Behind a robot's elbow, three motors and their plugs stand on an upright plate and need protection from dust and splashed cleaner. The plate is 170 mm wide and reaches 98 mm above and 90 mm below its centre, with 18 mm corners; within these sizes each edge bulges 2.5 mm toward its middle, top and bottom to a blunt ridge and the sides in an arc. A step 3.5 mm wide and 4 mm deep runs round its rear edge, and 2 mm foam tape lies in it. From the plate's rear face, motors and plugs reach back about 165 mm. Two posts with M5 threads end at 170 mm, 62 mm either side of the centre and 8 mm above it. A signal socket with an M16 thread must come out at the back, 36 mm above the centre and 54 mm to its left as seen from the robot's front. The piece comes off for service. The yearly number is 1,000, in one fixed colour.

A deep box with a curved outline, 1,000 times a year, suits injection moulding. ABS comes in the colour wanted, so no paint is needed.

The outline follows the plate. The wall is 3 mm throughout, so its rim fits the 3.5 mm step with 0.5 mm to spare and is located by it. The rim presses the foam from 2 to 1.4 mm, which seals the joint without a groove.

The end wall's inside lies 170 mm behind the plate, directly on the two posts. Two screws through 5.5 mm holes then clamp the wall against solid metal and can't bend it. The socket has a 16.2 mm hole.

The sides taper by 1° and the narrower end part by 2°, so the cover leaves the mould along its depth. All openings lie in the end wall, in line with that pull, so the tool needs no slides.

The part in CadQuery (millimetres):

```python
"""Rear cover. The origin lies on the line through the plate's centre, 123 in front of the plate's rear face; x points right as seen from the robot's front, y down and z backward."""

import cadquery as cq

STOCK = 3
NOSE_FACE = -140
BACK_FACE = 113
HOUSING = [(NOSE_FACE + 8, 64, -67, 66, 34), (-42, 85, -76, 70, 26), (10, 85, -88, 71, 22), (48, 85, -97, 85, 19), (BACK_FACE + STOCK, 85, -98, 90, 18)]  # z, half width, top, bottom, corner
PLATE_THICK = 10
PLATE_BACK = BACK_FACE + PLATE_THICK
POSTS = [(-62, -8), (62, -8)]
COVER_STEP = 256
COVER_END = 296
COVER_WALL = 3
OUTLET_AT = (-54, -36)  # the signal socket: here its plug clears the motor that turns the robot on its base, when both arms lean fully back
REBATE_DEEP = 4
COVER_GASKET = 2  # foam, squeezed 30 %
COVER_RIM = PLATE_BACK - REBATE_DEEP + 0.7 * COVER_GASKET


def section(half, low, high, corner, wall=0, crown=2.5):
    """The plate's outline: a rounded box whose sides bulge by crown, left and right in an arc, top and bottom to a ridge. With wall, the same outline so much further in."""
    half, low, high, corner = half - wall, low + wall, high - wall, max(corner - wall, 4)
    x, y0, y1, middle = half - crown, low + crown, high - crown, (low + high) / 2
    return (
        cq.Sketch()
        .segment((-x, y0), (0, low))
        .segment((x, y0))
        .arc((x, y0), (half, middle), (x, y1))
        .segment((x, y1), (0, high))
        .segment((-x, y1))
        .arc((-x, y1), (-half, middle), (-x, y0))
        .assemble()
        .vertices("<X or >X")
        .fillet(corner)
    )


def rounded_top(shape, low, high, edge, draft):
    """A drafted prism of that outline from low to high, with its far edge rounded."""
    return (
        cq.Workplane("XY", origin=(0, 0, low))
        .placeSketch(shape)
        .extrude(high - low, taper=draft)
        .faces(">Z")
        .edges()
        .fillet(edge)
    )


def rear_cover_body(wall=0):
    """The rear cover's outside, or with wall the room in it."""
    shape = HOUSING[-1][1:]
    lower = rounded_top(section(*shape, wall=wall), COVER_RIM - bool(wall), COVER_STEP + 3 - wall, 5 - wall, 1)
    upper = rounded_top(section(*shape[:3], 30, wall=wall + 8), COVER_STEP - 5, COVER_END - wall, 8 - wall, 2)
    return lower.union(upper)


cover = (
    rear_cover_body()
    .cut(rear_cover_body(COVER_WALL))
    .faces(">Z")
    .workplane(origin=(0, 0, COVER_END))
    .pushPoints(POSTS)
    .hole(5.5, COVER_WALL)
    .pushPoints([OUTLET_AT])
    .hole(16.2, COVER_WALL)
)

result = cover
```
